A servo motor's rear bearing fixes the shaft lengthwise, and an encoder disc runs only 0.5 mm from its sensor, so the bearing's outer ring may not shift. This part holds that ring in its seat.

The bearing is a sealed 6202, 15 x 35 x 11, and its width may be up to 0.12 mm under size. It stands 0.2 mm proud of the flat aluminium face round its seat. Three M3 holes are tapped in that face, on a 43 mm circle, 120 degrees apart. The inner ring, about 21.4 mm across, turns at up to 6,000 rpm and must not be touched, nor may the seal beside it.

Shaft thrust pulls the bearing out of its seat with at most 147 N. The place is dry, inside the motor, at about 90 C. Yearly need: 50,000.

The ring only has to be pressed at its edge, so a flat stamping does the job: 1.5 mm DC01, cut in a compound die, tumbled and zinc plated.

Its bore is 30, so it covers 2.5 mm of the 35 mm outer ring all round and stays over 4 mm clear of the inner one. Three ears, 8.4 across, carry 3.4 holes on the 43 circle, and fillets of 2 mm blend them into the 41 mm ring.

The screws pull the ears toward the face while the bearing still stands proud, so the plate bends slightly and keeps pressing. Even the narrowest bearing stands 0.08 out, so it is clamped too. The thrust is only 147 / 3 = 49 N a screw.

CAD program (CadQuery, mm):

```python
"""Bearing retainer."""

from math import cos, radians, sin
import cadquery as cq

CLEAR = {2.5: 2.9, 3: 3.4, 4: 4.5, 6: 6.6}
RETAINER_T, RETAINER_BORE, RETAINER_D, RETAINER_PCD, RETAINER_EAR_D = 1.5, 30, 41, 43, 8.4


def polar(radius, angle):
    return radius * cos(radians(angle)), radius * sin(radians(angle))


def pattern(pcd, count, angle):
    return [polar(pcd / 2, angle + 360 / count * k) for k in range(count)]


RETAINER_SCREWS = pattern(RETAINER_PCD, 3, 0)


def eared_ring(diameter, bore, ears, ear_d, hole_d):
    return (
        cq.Sketch()
        .circle(diameter / 2)
        .push(ears)
        .circle(ear_d / 2)
        .reset()
        .clean()
        .vertices()
        .filter(lambda v: abs(v.Center().Length - diameter / 2) < 0.001)
        .fillet(2)
        .reset()
        .circle(bore / 2, mode="s")
        .push(ears)
        .circle(hole_d / 2, mode="s")
        .reset()
    )


retainer = (
    cq.Workplane("XY")
    .placeSketch(eared_ring(RETAINER_D, RETAINER_BORE, RETAINER_SCREWS, RETAINER_EAR_D, CLEAR[3]))
    .extrude(RETAINER_T)
)

result = retainer
```
